A small sheet-metal hatch in a robot's cover has to stop flush when it closes and stay shut by a disc magnet, 10 mm across and 3 mm thick. Take the edge of the opening opposite the hinge, at mid-height, as datum. The cover is 1.5 mm sheet and runs on for 18.5 mm beyond that edge. The hatch, also 1.5 mm, ends 1 mm inside it, and its upper flange has its inner face 35 mm above the datum. A finger notch reaches 15 mm above and below the datum, partly in the cover and partly in the hatch, and must stay free. Hand force only, indoors; 300 a year.

A flat tab behind the cover does both jobs. Cover and hatch are equally thick, so a tab welded to the cover's back stops the hatch exactly flush, with no bend to set.

It is 1.5 mm DC01, laser cut, 33 x 18 mm with 3 mm corners. About half of the length, 17 mm, lies on the cover for welding; the other 16 mm reaches into the opening and overlaps the hatch by 15 mm.

The tab sits above the finger notch, from 15 to 33 mm over mid-height. That keeps the notch free and leaves 2 mm to the hatch's flange. A 10.4 mm hole, 7 mm inside the opening's edge, takes the magnet in glue, so that it can lie level with the tab's face and touch the steel hatch. The tab is powder coated with the cover.

The part in CadQuery (millimetres):

```python
"""Hatch stop. A tab above the finger notch, with the magnet in it.

The origin lies on the cover's back at mid-height, 7 mm inside the opening's edge; x points to the hinge, y down, z into the robot.
"""

import cadquery as cq

SKIN = 1.5
HATCH_NOTCH = (30, 20)
MAGNET_UP = 23


def span(u0, u1, v0, v1, r, height):
    """A plate with rounded corners, given by its limits."""
    return (
        cq.Workplane("XY")
        .center((u0 + u1) / 2, (v0 + v1) / 2)
        .rect(abs(u1 - u0), abs(v1 - v0))
        .extrude(height)
        .edges("|Z")
        .fillet(r)
    )


stop = span(-24, 9, -MAGNET_UP - 10, -HATCH_NOTCH[0] / 2, 3, SKIN)
stop = stop.cut(cq.Workplane("XY").center(0, -MAGNET_UP).circle(10.4 / 2).extrude(SKIN))

result = stop
```
